If a robot's elbow runs past its range at full speed, this piece absorbs 45 J, once, and is then replaced. It sits between a steel block and the plain Ø16 head of a steel screw that swings on a 57 mm radius.

Measured from the block's face, the head's axis is 24 mm away at first contact, and it moves nearly straight at the block. The gap between the two arms is 7 mm high. The block has a socket for holding the piece: a Ø6.1 round centred 4.5 mm behind the face, with a 4.3 mm neck, its corners rounded to 1.55 mm at both ends. Keep the peak force under 15 kN to protect the joint's bearing. Two per robot make 800 a year.

Taking 45 J in so short a space calls for crushing, so I want a material that yields steadily without shattering. PA6 does. The body is 14 mm wide and 6 mm high, which is 84 mm². Over 6 mm of crush the mean force is 45 / 0.006 = 7.5 kN, or 89 MPa, within the 70 to 100 MPa at which I expect nylon to flow. I estimate a peak of 12.5 kN; a crash test must confirm it.

The 6 mm height leaves 1 mm under the passing arm. The far end is cupped to 8.05 mm radius, so the screw's head meets a surface and not a line, and 16 mm of nylon remains between the cup's floor and the block.

A Ø6 lug on a 4.2 mm neck drops into the socket with 0.05 mm of play and is glued. The blow presses on the face and not on the glue. The outline is milled from plate, with 1.6 mm radii beside the neck.

The model, in OpenSCAD:

```openscad
// Elbow buffer.

$fn = 96;

CAP = 16;  // ISO 4762 head of the M10 stop screw

ARM_Z = 161;
ARM_H = 54;
TRAY_Z = 222;
STOP_GAP = 1;
BUFFER_PLAY = 0.05;

// the lug that holds a buffer in its block
LUG_D = 6;
LUG_NECK = 4.2;
LUG_X = 4.5;
LUG_R = 1.6;

// length to the floor of its cup, width
length = 16;
width = 14;

gap = TRAY_Z - ARM_Z - ARM_H;  // between the two links
height = gap - STOP_GAP;
cup = CAP / 2 + BUFFER_PLAY;

// x = 0 is the block's face, with the lug behind it; the far end is cupped to the screw's head.
module buffer_outline() {
    difference() {
        offset(r = -LUG_R) offset(delta = LUG_R) union() {
            translate([0, -width / 2]) square([length + CAP / 8, width]);
            translate([-LUG_X, -LUG_NECK / 2]) square([LUG_X + 1, LUG_NECK]);
            translate([-LUG_X, 0]) circle(d = LUG_D);
        }
        translate([length + cup, 0]) circle(r = cup);
    }
}

linear_extrude(height = height) buffer_outline();
```
